- Takes the pull of a robot's power and data cable off its plug, on the outside of a joint's drum. 360 a year, nine per robot.
- Origin: the middle of the plug's socket, flush with the 110 mm drum. "Forward" is along the drum.
- The plug stands 10 mm out of the drum. It is 18 mm wide round the drum and 9.6 along it, so it reaches 4.8 mm forward.
- The cable leaves the plug to both sides, round the drum. Its centre is 5 mm above the origin, and its rubber boots end 12.5 mm from the middle. It is 7.5 mm thick, on one drum 6.5.
- It is tied down with ties 3.6 × 1 mm that hold 180 N.
- The drum has two M3 threaded holes, 10 mm forward and 13 degrees to either side.
- The drum's rear cover begins 4.1 mm forward of the origin. It must come off backward with this part in place.
- The joint bends the cable all day, indoors.

Cable and screws are on different parts of the drum: the cable lies over the removable cover, the threads are in the housing. So the saddle is a band on the housing with two horns that reach back over the cover. It is sintered in black nylon, which gives the curved seat and the undercut tie slots without tooling.

The band is 3.5 mm thick and 9.4 wide, and starts 1.2 mm forward of the cover's joint. Behind that joint the underside is relieved by 0.5 mm, so that the cover slides out.

Each horn begins 1 mm outside the plug's boot and is 11 mm wide. Its top is 1.25 mm above the socket, which puts a 7.5 mm cable's centre at 5, in line with the plug. A 4.2 mm slot lets the tie pass round a 2.5 mm thick bridge. Two flat screw seats complete it.

The model, in FreeCAD:

```python
"""Large cable saddle. Here the origin is on the drum's axis, at its mounting face; the brief's origin lies at x = 55, z = -61.1. +x points out of the socket, +z forward."""

import math
import FreeCAD as App
import Part
from FreeCAD import Vector

od = 110
length = 66  # mounting face to rear face
COVER_HEIGHT = 9
BOARD_T = 1.6
SOCKET_T = 5
PLUG = (10, 18, 9.6)
LEG_BUS = 7.5
SADDLE_T, SADDLE_BAND, SADDLE_SCREW = 3.5, (5.3, 14.7), 12  # cable saddle: thickness, from and to in front of the plug's middle, screws beside it
HORN, HORN_WIDTH, HORN_T = (13.5, 24.5), 7, 2.5  # the seat under each cable, from and to beside the plug's middle
HORN_TOP = (PLUG[0] - LEG_BUS) / 2  # over the socket's mouth
TIE_AT = 19
TIE_BAND = (3.6, 1)
CLEARANCE = {2: 2.4, 2.5: 2.9, 3: 3.4, 4: 4.5, 5: 5.5, 6: 6.6, 8: 9, 10: 11}
PLAY = 0.3
Z = Vector(0, 0, 1)
FAR = 400  # beyond any piece


def block(x0, x1, y0, y1, z0, z1):
    return Part.makeBox(abs(x1 - x0), abs(y1 - y0), abs(z1 - z0), Vector(min(x0, x1), min(y0, y1), min(z0, z1)))


def counterbored(shape, places, thread, d, sunk, depth):
    for origin, out in places:
        shape = shape.cut(Part.makeCylinder(d / 2, sunk, origin, -out))
        shape = shape.cut(Part.makeCylinder(CLEARANCE[thread] / 2, depth, origin, -out))
    return shape


def socket_mouth():
    """The middle of the bus socket's mouth."""
    return Vector(od / 2, 0, COVER_HEIGHT - BOARD_T - SOCKET_T / 2 - length)


def saddle_screws(height=0.0):
    """On the housing's outside, or so far over it."""
    angle, z = math.degrees(math.asin(2 * SADDLE_SCREW / od)), socket_mouth().z + sum(SADDLE_BAND) / 2
    places = []
    for side in (1, -1):
        out = App.Rotation(Z, side * round(angle)).multVec(Vector(1, 0, 0))
        places.append((out * (od / 2 + height) + Vector(0, 0, z), out))
    return places


radius, level, top, (start, end) = od / 2, socket_mouth().z, od / 2 + HORN_TOP, SADDLE_BAND

part = Part.makeCylinder(radius + SADDLE_T, end - start, Vector(0, 0, level + start))
part = part.common(block(0, FAR, -HORN[1], HORN[1], -FAR, FAR))
for side in (1, -1):
    horn = block(0, top, side * HORN[0], side * HORN[1], level - HORN_WIDTH / 2, level + end)
    corner = [e for e in horn.Edges
              if abs(e.CenterOfMass.x - top) < 0.01 and abs(e.CenterOfMass.y - side * HORN[1]) < 0.01]
    part = part.fuse(horn.makeFillet(3, corner)).removeSplitter()
    slot = side * (TIE_AT - TIE_BAND[0] / 2 - PLAY), side * (TIE_AT + TIE_BAND[0] / 2 + PLAY)
    part = part.cut(block(0, top - HORN_T, *slot, -FAR, level + start))
    part = part.cut(block(0, FAR, *slot, level + HORN_WIDTH / 2, level + start))
part = part.cut(Part.makeCylinder(radius, FAR, Vector(0, 0, -FAR / 2)))
part = part.cut(Part.makeCylinder((od + 1) / 2, COVER_HEIGHT, Vector(0, 0, -length)))  # the rear cover comes off under it
part = counterbored(part, saddle_screws(2 * SADDLE_T), 3, 6.2, SADDLE_T + 0.2, 3 * SADDLE_T)

result = part.removeSplitter()
Part.show(result)
```
